- Closes the front of a control box full of air valves. Opened only for setting and service.
- Box: 276 mm wide, 272 mm high, front rim 125 mm from its back, which is the datum.
- Two weld-on hinges with 10 mm barrels lie along the left side wall. Their axis is 5 mm outside the wall and 122.5 mm from the back.
- An M5 nut sits in the right side wall at mid-height, 114 mm from the back.
- A handle on the top wall reaches forward to 102 mm from the back.
- Light handling loads, dust, bare hands.
- 60 a year.

Nothing loads this door, so 1.5 mm DC01 sheet is enough once it has lips. It is laser-cut and folded on three sides, which needs no tooling at 60 a year.

The lips are 24 mm deep. They cover 20 mm of the box wall against dust and stop 3 mm short of the handle. The right lip also carries the 5.5 mm hole for the closing screw.

The fourth side has no lip. It runs 7 mm past the box wall, over the hinge barrels, which are tacked to it with the door shut, so the fit needs no measuring. The right lip has 0.25 mm of play. Its free edge lies behind the hinge axis, so it moves away from the wall as the door starts to open. Top and bottom have 1 mm.

Sheet alone would miss the need to keep dust out on the hinged side: above, between and below the hinges, a 2.5 mm slit would stay open between the door and the box's rim. A self-adhesive foam strip, 10 mm wide and 4 mm thick, closes it. It is stuck inside the door after coating, from lip to lip, with its outer edge in line with the lips' ends. There it is clear of the hinge barrels, and the rim presses 1.5 mm into it.

The rims of the lips, their two open corners and the edge over the hinges are ground before powder coating. That alone would leave the hinge-side ends of the top and bottom lips sharp, the two short ends of the overhang, and the 5 mm of edge between each of these lips and the overhang. Bare hands reach them, so they are broken by 0.4 mm too before coating.

CAD program (build123d, mm):

```python
"""Box door, drawn face down: z = 0 is its front face, 129 mm ahead of the box's back, and z runs toward that back."""

import math
from build123d import *

CLEAR = {3: 3.4, 4: 4.5, 5: 5.5, 6: 6.6, 8: 9, 10: 11, 12: 13.5, 16: 17.5, 20: 22}
EDGE_BREAK = 0.4  # ground on the cut edges of pieces too large to tumble
BOX_W = 276
BOX_H = 272
BOX_D = 125
BOX_T = 1.5
DOOR_LIP = 24
DOOR_PLAY = (0.25, 1)
DOOR_FRONT = 129
DOOR_SCREW = 114
HINGE_D = 10
ON = (Align.CENTER, Align.CENTER, Align.MIN)
UNDER = (Align.CENTER, Align.CENTER, Align.MAX)
X = Vector(1, 0, 0)


def facing(origin, z_dir, x_dir=None):
    return Plane(origin, x_dir=x_dir, z_dir=z_dir).location


def four(across, along):
    return [Pos(x, y) for x in (-across / 2, across / 2) for y in (-along / 2, along / 2)]


def nest(*levels):
    """Every place of a pattern within a pattern; a level is one place or a list of them."""
    places = [Location()]
    for level in levels:
        places = [outer * inner for outer in places for inner in (level if isinstance(level, list) else [level])]
    return places


def sink(d, depth):
    Cylinder(d / 2, depth, align=UNDER, mode=Mode.SUBTRACT)


def bend_up(edge, way, width, height, t):
    """A square flange, inside radius t, where the flat ends at edge; way is the outward direction in degrees."""
    with BuildSketch(Plane(Pos(*edge) * Rot(0, 0, way) * Plane.XZ.location)) as side:
        with Locations((0, 2 * t)):
            Circle(2 * t)
            Circle(t, mode=Mode.SUBTRACT)
        Rectangle(2 * t, 2 * t, align=Align.MIN, mode=Mode.INTERSECT)
        with Locations((t, 2 * t)):
            Rectangle(t, height - 2 * t, align=Align.MIN)
    extrude(side.sketch, amount=width / 2, both=True)


def break_folded(tray, corners):
    """Breaks the rims of a folded tray; one cut across each open corner breaks both flanges that meet there."""
    chamfer(tray.edges().group_by(Axis.Z)[-1].filter_by(lambda edge: edge.length > 2 * BOX_T), EDGE_BREAK)
    across = (2 * BOX_T + EDGE_BREAK) * math.sqrt(2)
    with Locations(nest(corners, Rot(0, 0, 45))):
        Box(across, across, BOX_D, align=ON, mode=Mode.SUBTRACT)


DOOR_W, DOOR_H = (size + 2 * (BOX_T + play) for size, play in zip((BOX_W, BOX_H), DOOR_PLAY))


def folded_door():
    """Lipped on three sides; the fourth reaches over the hinges, which are tacked on with the door shut, and a foam strip seals it."""
    hinged, latched, flat_y = -BOX_W / 2, DOOR_W / 2 - 2 * BOX_T, DOOR_H - 4 * BOX_T
    with BuildPart() as door:
        with Locations((hinged, 0)):
            Box(latched - hinged, flat_y, BOX_T, align=(Align.MIN, Align.CENTER, Align.MIN))
            Box(HINGE_D + 4, flat_y - 10, BOX_T, align=ON)
        bend_up((latched, 0), 0, flat_y, DOOR_LIP, BOX_T)
        for way in (-1, 1):
            bend_up(((hinged + latched) / 2, way * flat_y / 2), 90 * way, latched - hinged, DOOR_LIP, BOX_T)
        with Locations(facing((DOOR_W / 2, 0, DOOR_FRONT - DOOR_SCREW), X)):
            sink(CLEAR[5], BOX_T)
    return door.part


def on_hinged_side(edge):
    """Every edge of the overhang and of the lips' ends, but not the two inner corners between them."""
    out = -BOX_W / 2 - edge.center().X
    return out > 1 or (out > -0.01 and abs(edge.length - BOX_T) > 0.01)


with BuildPart() as door:
    add(folded_door())
    break_folded(door, four(DOOR_W, DOOR_H)[2:])
    chamfer(door.edges().filter_by(on_hinged_side), EDGE_BREAK)

result = door.part
```
